We need the part that holds a robot joint's motor winding and front bearing in line with its gear. z in mm from the joint's mouth.

The gear ends in a flat face at z 59, Ø190, with a Ø155 recess 3.2 deep; inside Ø112 it is open round the shaft from z 47 on. Eighteen M6 screws on Ø180 come through it and pull into the housing's ledge at z 68. The housing's bore is 190 before that ledge and 149 beyond it.

Inside go a shaft seal 45 x 60 x 8 at about z 50 to 58, a bearing 45 x 68 x 12 at z 60 to 72, and the winding, Ø130 at z 82 to 126, bonded; its coil heads are Ø124 and 7 long. A rear flange closes the end at z 138, with a Ø130 spigot and four M4 x 25 screws on Ø139, whose heads bear at z 154.

The gear's 1147 N m peak passes between gear and housing here. The winding's heat must get out. 240 a year.

Concentricity decides this one: the rotor must run true to the gear. So a single turned piece of 6061-T6 carries the gear pilot, bearing seat and winding bore, and it also leads heat to the housing.

A pilot of 154.98 mm, 2 mm long, enters the gear's recess. The bearing seat is 68.02 mm. The flange, Ø189.6, stays free in the housing's bore, because two centrings would fight each other.

That flange is 9 mm thick and is clamped between gear and ledge. Each of the eighteen screws must hold 1147 / (18 x 0.09) = 708 N by friction; at 0.15 that takes 4.7 kN of clamping, which an M6 gives.

Behind it the barrel is Ø148 over Ø130. The 9 mm wall has room for the M4 threads, 11 mm deep. The bore narrows to 126 mm before the winding, a stop that still clears the coil heads.

CAD program (FreeCAD, mm):

```python
"""Large motor sleeve."""

import math
import FreeCAD as App
import Part
from FreeCAD import Vector

PITCH = {3: 0.5, 4: 0.7, 5: 0.8, 6: 1, 8: 1.25, 12: 1.75, 16: 2, 20: 2.5}
TAP_DRILL = {3: 2.5, 4: 3.3, 5: 4.2, 6: 5, 8: 6.8, 12: 10.2, 16: 14, 20: 17.5}
CLEAR = {3: 3.4, 4: 4.5, 5: 5.5, 6: 6.6, 8: 9, 12: 13.5, 16: 17.5, 20: 22}
CLOSE = 0.02
LEAD = 0.5  # lead-in chamfer
REAR_ANGLES = (0, 90, 180, 270)

# J1 and J2
gear_d, gear_pcd, gear_m, gear_n = 190, 180, 6, 18
ring_w, brim, pilot = 32, 4, 2
spline_d, spline_w = 155, 19
sleeve_d, sleeve_flange = 148, 9
stator_d, stack, coil = 130, 44, 7
bearing_d, bearing_w = 68, 12
seal_d, seal_w = 60, 8
rear_m, rear_l = 4, 25

# z runs from the housing's mouth toward its cap
z_spline = 2
z_ring = z_spline + spline_w + 2
z_brim = z_ring + ring_w
z_sleeve = z_brim + brim
z_seat = z_sleeve + sleeve_flange
z_pilot = z_sleeve - pilot
z_front = z_sleeve + 1
z_nose = z_front - 2 - seal_w
z_floor = z_front + bearing_w
z_stack = z_floor + coil + 3
z_rear = z_stack + stack + coil + 5
z_back = z_rear + bearing_w + 4
rear_pcd = (sleeve_d + stator_d) // 2


def polar(r, angle, z=0):
    return Vector(r * math.cos(math.radians(angle)), r * math.sin(math.radians(angle)), z)


def spread(count):
    """Angles evenly round a circle, from 0."""
    return [360 * k / count for k in range(count)]


def half_section(*corners):
    """The half section of a round piece, from corners (diameter, z); a third number is a chamfer there."""
    spots = [Vector(c[0] / 2, 0, c[1]) for c in corners]
    points = []
    for k, corner in enumerate(corners):
        at = spots[k]
        if len(corner) > 2:
            size = corner[2]
            back = (spots[k - 1] - at).normalize()
            on = (spots[(k + 1) % len(spots)] - at).normalize()
            points += [at + back * size, at + on * size]
        else:
            points.append(at)
    return Part.Face(Part.makePolygon(points + points[:1]))


def drill(piece, places, d, depth):
    """Holes up along z from each place."""
    return piece.cut([Part.makeCylinder(d / 2, depth + 1, p - Vector(0, 0, 1)) for p in places])


def pilot_depth(m, depth):
    return depth + 3 * PITCH[m]


def tap(piece, places, m, depth):
    """Blind tapped holes down along -z from each place; the tap drill goes three pitches further."""
    down = Vector(0, 0, -1)
    for d, deep in ((TAP_DRILL[m], pilot_depth(m, depth)), (m, depth)):
        piece = piece.cut([Part.makeCylinder(d / 2, deep + 1, p - down, down) for p in places])
    return piece


def bolt_circle(pcd, angles, z):
    """Places on a circle about z."""
    return [polar(pcd / 2, a, z) for a in angles]


def sleeve_section():
    """Its pilot enters the reducer's, so that the rotor runs within 0.03 of the gear's axis; its flange is free in the housing."""
    nose, relief, pilot_d, rim, seat = bearing_d + 8, stator_d - 4, spline_d - CLOSE, gear_d - 0.4, bearing_d + CLOSE
    return half_section((seal_d, z_nose, LEAD), (nose, z_nose, LEAD), (nose, z_pilot), (pilot_d, z_pilot, 0.3),
                        (pilot_d, z_sleeve), (rim, z_sleeve, LEAD), (rim, z_seat, 1),
                        (sleeve_d, z_seat), (sleeve_d, z_rear, 0.3), (stator_d, z_rear, LEAD), (stator_d, z_stack), (relief, z_stack),
                        (relief, z_floor), (seat, z_floor, LEAD), (seat, z_front), (seal_d, z_front))


rear_thread = rear_l - (z_back - z_rear) + 2

piece = sleeve_section().revolve(Vector(0, 0, 0), Vector(0, 0, 1), 360)
piece = drill(piece, bolt_circle(gear_pcd, spread(gear_n), z_sleeve), CLEAR[gear_m], sleeve_flange + 0.5)
piece = tap(piece, bolt_circle(rear_pcd, REAR_ANGLES, z_rear), rear_m, rear_thread)

result = piece
Part.show(result)
```
